An artificial hand is held on its forearm by a sliding latch. The wearer presses this button to open it.

Measured outward from the wrist's axis:
- The latch's edge lies at 14.4 mm at rest. It has an M2 thread from there in to 11.2 mm, where its eye for the hand's plug opens.
- The latch must move 1.9 mm inward; its springs push back with 19 N, rising to 30 N.
- An aluminium ring guides the button in a 3 mm bore from 14.4 to 23.75 mm.
- The socket's skin lies at about 27.3 mm, with a 10.6 mm hole for the button.
- The button goes in last, from outside, and must come out again for service.
- It must not catch on sleeves or be pressed by a table.
- Rain must not pass the bore.
- 200 a year.

Sweat and rain reach this part, and it is round apart from a slot, so I turn it from 303 stainless bar.

The M2 end is 3.2 mm long and stops at 11.2 mm, level with the end of the latch's thread. A shoulder at 14.4 mm seats on the latch's edge, so thrust doesn't pass through the thread. The stem is 2.95 mm thick, 0.05 less than its bore.

A groove at 20.5 mm takes an O-ring of 2 x 0.6 mm. Its floor is 2.04 mm across, which leaves 0.48 mm for the cord, a squeeze of 20%.

The head is 10 mm across, for a fingertip at 30 N. Its underside lies at 25.8 mm, 2.05 mm above the ring, so the full 1.9 mm stroke is free. Its face at 26.9 mm lies 0.4 mm under the skin in the middle. A slot 1 mm wide and 0.5 mm deep takes a screwdriver.

The part in CadQuery (millimetres):

```python
"""Release button."""

import cadquery as cq

LEAD_IN = 0.3
PIVOT_PLAY = 0.05
LATCH_ROOM = (28.8, 27.2, 2.6)
STEM_D, STEM_THREAD, STEM_SEAL, STEM_SEAL_AT, RELEASE_D, RELEASE_TOP, RELEASE_T, RELEASE_SLOT = 3, 3.2, (2, 0.6), 20.5, 10, 26.9, 1.1, (1, 0.5)


def turned(profile):
    return cq.Workplane("XZ").polyline(profile).close().revolve(360, (0, 0), (0, 1))


def release_profile():
    """Along the radius of the wrist, from the button's head to its thread."""
    stem, shoulder, under, root = (STEM_D - PIVOT_PLAY) / 2, LATCH_ROOM[0] / 2, RELEASE_TOP - RELEASE_T, STEM_SEAL[0] / 2 + 0.02
    return [(0, RELEASE_TOP), (RELEASE_D / 2 - LEAD_IN, RELEASE_TOP), (RELEASE_D / 2, RELEASE_TOP - LEAD_IN), (RELEASE_D / 2, under), (stem, under),
            (stem, STEM_SEAL_AT + 0.45), (root, STEM_SEAL_AT + 0.45), (root, STEM_SEAL_AT - 0.45), (stem, STEM_SEAL_AT - 0.45), (stem, shoulder),
            (0.75, shoulder), (0.75, shoulder - 1.1), (1, shoulder - 1.1), (1, shoulder - STEM_THREAD + LEAD_IN), (1 - LEAD_IN, shoulder - STEM_THREAD), (0, shoulder - STEM_THREAD)]


slot = cq.Workplane("XY", origin=(0, 0, RELEASE_TOP)).box(2 * RELEASE_D, RELEASE_SLOT[0], 2 * RELEASE_SLOT[1])

result = turned(release_profile()).cut(slot)
```
